A cable chain, 35 mm thick, lies on its side under a cabinet floor and follows a bridge that travels 600 mm. Design what it lies in.

Datum: your underside, the middle of the travel, and the chain's moving run. The cabinet floor is at z = 94. The fixed run lies at x = −210. The bend reaches y = −478 and the towed end y = 331.

A box at the fixed end hangs down to z = 18 and reaches x = −246. The arm that tows the chain hooks round the edge on the +x side: it passes below z = −11, outside x = 56 and above z = 24.

Chain and leads weigh about 5 kg. Cake passes underneath, and cleaning water must not stand in it. 40 a year.

The trough hangs from the cabinet floor at its ends only, because the towing arm has to pass along one side. So I fold a pan from 2 mm 304 with two tall ends of 94 mm, to be welded to the floor, and two low sides.

The sides are 15 mm high. That clears the hanging box by 3 mm and the arm by 9 mm, and still keeps the chain from sliding off.

In plan it is 297 × 870 mm, from x = −247 to 50 and from y = −490 to 380. The bend keeps 10 mm from its end, and the arm 6 mm from the side. Four 9 mm holes near the corners alone would drain only its ends. Under its own weight and the chain's, the floor sags by up to 1 mm in the middle, and water would stand there, so a fifth 9 mm hole drains that lowest point, at x = −98.5 and y = −55. Laser-cutting and four folds make it in one piece.

The part in CadQuery (millimetres):

```python
"""Chain trough. Its two tall ends are welded under the cabinet's floor. Its origin is the middle of its underside, at x = -98.5 and y = -55 from the brief's datum."""

import cadquery as cq

SIDES = (-1, 1)  # front and rear, or left and right


def grid(w, h, x=0, y=0):
    """The corners of a rectangle."""
    return [(x + i * w / 2, y + j * h / 2) for i in SIDES for j in SIDES]


TUBE = 50
HEADER_Z = 1625
FLOOR_Z = HEADER_Z + TUBE / 2
SHEET_T = 2
TROUGH_U, TROUGH_Y, TROUGH_Z, TROUGH_LIP = (-247, 50), (-490, 380), 1556, 15  # from the chain's moving run, and from the middle of the travel


def drill(points, d):
    """Through holes along z."""
    return cq.Workplane("XY").pushPoints(points).circle(d / 2).extrude(SHEET_T)


def channel(width, depth, t, plane):
    """A sheet folded to a U, outside sizes, with an inside radius of one thickness."""
    half = width / 2
    return (
        cq.Workplane(plane)
        .moveTo(-half, depth)
        .vLineTo(2 * t)
        .tangentArcPoint((-half + 2 * t, 0), relative=False)
        .hLineTo(half - 2 * t)
        .tangentArcPoint((half, 2 * t), relative=False)
        .vLineTo(depth)
        .hLineTo(half - t)
        .vLineTo(2 * t)
        .tangentArcPoint((half - 2 * t, t), relative=False)
        .hLineTo(-half + 2 * t)
        .tangentArcPoint((-half + t, 2 * t), relative=False)
        .vLineTo(depth)
        .close()
    )


w, long = TROUGH_U[1] - TROUGH_U[0], TROUGH_Y[1] - TROUGH_Y[0]
trough = (
    channel(w, TROUGH_LIP, SHEET_T, "XZ")
    .extrude(long / 2 - 2 * SHEET_T, both=True)
    .union(channel(long, FLOOR_Z - TROUGH_Z, SHEET_T, "YZ").extrude(w / 2 - 2 * SHEET_T, both=True))
    .cut(drill(grid(w - 40, long - 40) + [(0, 0)], 9))  # drains, the last where the floor sags
)

result = trough
```
